Safety on a plug-in busbar box depends on earth connecting first. Two facing leaves grip the trunking's 3 mm earth bar; design the leaf, used on both sides. That is 8,000 a year.

The datum is the midpoint between its two 3 mm rivets, 9.4 mm apart, on the middle plane of the pair; heights run toward the trunking. The leaves mount on either side of a 3 mm copper bar whose edge is 7 mm above the datum. With the box fully home, the near edge of the trunking's bar is at 36.4 mm. The live contacts touch their bars 10.5 mm before that position, and earth must lead them by at least 5 mm.

The pair passes through a slot 12 mm wide and 20 mm long in an insulating base. A steel spring outside each leaf presses it inward with about 5 N once the bar is in, some 42 mm up. There is no current in normal service, only in a fault, which then continues through a 16 mm² lead.

Reach decides this part. To lead by 5 mm, it must touch the bar at least 15.5 mm before the box is home, so its flare must meet a 3 mm bar at 36.4 + 15.5 = 51.9 mm or higher. Mine first touches at about 54 mm. Earth then makes 17.6 mm before home and leads by 7.1 mm.

The finger leans in to a rounded nose at 49 mm and flares out above it to catch the bar. The gap at the nose is about 0.4 mm, so the bar opens each leaf by 1.3 mm and is always gripped. Once home, the nose sits 12.6 mm along the bar. The bends have a 9 mm inside radius.

It is stamped from 1.2 mm chromium copper and left unplated, since it carries no working current. At 18 mm wide it fits the 20 mm slot, and the pair offers 43 mm², well above the 16 mm² lead. The flat root, 18 x 14 mm, takes both rivets.

CAD program (build123d, mm):

```python
"""Earth leaf."""

from build123d import *

LEAF_T = 1.2
CLIP_W = 18
BLADE_T = 3
ROOT = 14
CONTACT_HOLE = 3.2
CONTACT_RIVET_Y = 4.7
EARTH_JAW = [(1.9, 35), (0.6, 51), (4.5, 58.5)]


def across(y):
    """Upright plane at y, with x and z as its axes; its normal points to the front."""
    return Plane.XZ.offset(-y)


def pair(x, y=0):
    return Locations((-x, y), (x, y))


def bent(points, t, radius):
    """Section of a bent strip from its middle line and inside radius."""
    with BuildSketch() as section:
        with BuildLine():
            FilletPolyline(*points, radius=radius + t / 2)
        trace(line_width=t)
    return section.sketch


shapes = [(EARTH_JAW, CLIP_W, 0)]
t = LEAF_T
radius = 9
root_x = BLADE_T / 2
rivet_y = CONTACT_RIVET_Y

x = root_x + t / 2
with BuildPart() as leaf:
    with Locations((x, 0)):
        Box(t, 2 * max(y + width / 2 for _, width, y in shapes), ROOT)
    for line, width, y in shapes:
        with BuildSketch(across(y)):
            add(bent([(x, 0), (x, (ROOT / 2 + 2) * (1 if line[0][1] > 0 else -1)), *line], t, radius))
        extrude(amount=width / 2, both=True)
    fillet(leaf.edges().filter_by(lambda e: abs(e.length - t) < 1e-4), 1)
    with Locations(Plane.YZ), pair(rivet_y):
        Hole(CONTACT_HOLE / 2)

result = leaf.part
```
